This is the lid of a stainless connector box behind a robot's base, welded on for good. Below it, the side walls stand 482 mm apart over their outsides for the first 152 mm forward of the back panel, then close in at 45° to 251 mm at a casting's face, 268 mm from the back. Sockets on the back panel stand out up to 30 mm, with their plugs beyond them. Water from wet wiping runs off the machine above and must not drip into the sockets or creep along the side seams. People lean on the box now and then. 1,000 are needed a year.

The roof has to shed water past the sockets, so it runs 57 mm beyond the back panel, about 27 mm further than the deepest socket. It is laser-cut from 2.28 mm stainless 304, the same as the walls it is welded to.

Each side has a lip folded down by 18 mm. The lips hang about 6 mm outside the walls, so water drips from their edge and does not creep into the weld. They also stiffen the overhanging eave, which has no wall under it. Each is 205 mm long and ends where the wall begins to slant. Under the eave the lip tapers to half its depth.

Over the slanted part the roof is flush with the casting's face. Without a lip it would stand only 2 to 3 mm past the walls there, and water would creep into those two seams. So each slanted side has a lip too, 18 mm deep and 150 mm long, 6 mm outside the wall. No lip hangs right at the wall's bend, nor over the last 11 mm before the casting, so a bead of silicone closes the seam at those places. A torch doesn't reach behind the lips, so the roof is welded on from inside. At 499 mm over the lips it is too large for our tumbler, so its edges are brushed.

The part in CadQuery (millimetres):

```python
"""Box roof. x points forward from the robot's turning axis: the back panel's outer face lies at x = -590, and the casting's face at x = -322. The roof's underside lies on z = 0."""

import cadquery as cq

BOX_T, BOX_FRONT, BOX_BACK, BOX_HALF, BOX_NECK, BOX_EAVE, BOX_LIP = 2.28, -322, -590, 240, 125, -647, 18


def strip(plane, reach, length):
    """A folded sheet that runs out to reach, along its middle line, and then down; the inner radius is one thickness."""
    bend, inner, outer = reach - 1.5 * BOX_T, reach - BOX_T / 2, reach + BOX_T / 2
    return (
        cq.Workplane(plane)
        .moveTo(0, 0)
        .lineTo(0, BOX_T)
        .lineTo(bend, BOX_T)
        .tangentArcPoint((outer, -BOX_T), relative=False)
        .lineTo(outer, -BOX_LIP)
        .lineTo(inner, -BOX_LIP)
        .lineTo(inner, -BOX_T)
        .tangentArcPoint((bend, 0), relative=False)
        .close()
        .extrude(length)
    )


BOX_SIDE = [(BOX_BACK + BOX_T, BOX_HALF), (BOX_FRONT - BOX_T / 2 - BOX_HALF + BOX_NECK, BOX_HALF), (BOX_FRONT - BOX_T / 2, BOX_NECK)]


def box_plan(back):
    half = [(back, BOX_HALF + 4), (BOX_SIDE[1][0] + 2, BOX_HALF + 4), (BOX_FRONT, BOX_NECK + 3)]
    return cq.Workplane("XY").polyline([*[(x, -y) for x, y in half], *reversed(half)]).close()


LIP_Y, LIP_ENDS = BOX_HALF + 4 + 2 * BOX_T, (BOX_EAVE + 4, BOX_SIDE[1][0])
LIP_TAPER = [(LIP_ENDS[0], 0), (BOX_BACK, 0), (LIP_ENDS[0], BOX_LIP / 2)]  # the corner that each lip lacks under the eave, from its edge
SLANT_START, SLANT_L = 2, 150  # the lip on each slanted side: where it begins, from the wall's bend, and its length, which keeps it clear of the casting

side_lip = strip(cq.Plane(origin=(LIP_ENDS[0], 0, 0), xDir=(0, 1, 0), normal=(1, 0, 0)), LIP_Y, LIP_ENDS[1] - LIP_ENDS[0])

# the lips on the slanted sides, which run at 45 degrees
along = cq.Vector(1, -1, 0).normalized()
start = cq.Vector(*BOX_SIDE[1], 0) + along * SLANT_START
slant_lip = strip(cq.Plane(origin=start, xDir=(1, 1, 0), normal=along), LIP_Y - BOX_HALF, SLANT_L)

taper = (
    cq.Workplane("XZ")
    .polyline([(x, z - BOX_LIP) for x, z in LIP_TAPER])
    .close()
    .extrude(LIP_Y + BOX_T, both=True)
)

roof = (
    box_plan(BOX_EAVE)
    .extrude(BOX_T)
    .edges("|Z")
    .fillet(3)
    .union(side_lip)
    .union(side_lip.mirror("XZ"))
    .union(slant_lip)
    .union(slant_lip.mirror("XZ"))
    .cut(taper)
)

result = roof
```
